- Trips two end-of-travel switches as a carriage passes over them.
- Lengths are from the carriage's middle, which stops 13 mm short of one switch's centre and 16 mm short of the other's.
- Each switch must trip about 10 mm before the stop and stay tripped up to it.
- Switches: inductive, M12, facing up, 2 mm range on steel.
- The pad hangs from a strip 13 mm wide, whose underside passes 4.5 mm above the switches. Their centres lie 2.5 mm to one side of the strip's middle.
- The carriage has two M3 threads at ±17 mm, reached through holes in the strip.
- 1,000 a year.

The strip passes outside the switches' range, so the pad's thickness decides what they see. At 3 mm it passes 1.5 mm above them, inside the 2 mm range, with the strip still out of reach. Plain steel gives the switches their full range; S355 sheet, zinc-plated, does.

The pad's nearer edge lies only 4 mm past the switches' centres, so 2 mm of each 12 mm face stays uncovered, which shortens the range a little. A 2 mm switch is sure to trip only up to about 1.6 mm, so a gap of 1.5 mm has little to spare. Clamp the switches 0.5 mm higher: that leaves 1 mm under the pad and 4 mm under the strip.

Length sets the timing. A pad of 50 mm reaches a switch's centre when the carriage's middle is 25 mm away. That is 12 mm before one stop and 9 mm before the other, and each switch then stays covered up to its stop.

The outline is laser-cut, 13 mm wide like the strip, with 2 mm corners. The two 3.4 mm holes are countersunk to 6.8 mm. A raised screw head would eat into the 1 mm gap, so the heads must lie flush.

The model, in CadQuery:

```python
"""Target pad. Lies under the strip in the middle of the carriage. Only the pad comes within range of the switches.

Drawn upside down: z = 0 lies against the strip, and the countersunk face looks down at the switches.
"""

import cadquery as cq

CLEARANCE = {3: 3.4, 4: 4.5, 6: 6.6, 8: 8.6}
TARGET_W = 13
TARGET_R = 2
PAD_L, PAD_T, PAD_SINK_D = 50, 3, 6.8  # passes 1.5 over the switches as drawn, and trips them about 10 before each stop
PAD_SCREW_Y = (-17, 17)

result = (
    cq.Workplane("XY")
    .rect(TARGET_W, PAD_L)
    .extrude(PAD_T)
    .edges("|Z")
    .fillet(TARGET_R)
    .faces(">Z")
    .workplane(origin=(0, 0, PAD_T))
    .pushPoints([(0, y) for y in PAD_SCREW_Y])
    .cskHole(CLEARANCE[3], PAD_SINK_D, 90)
)
```
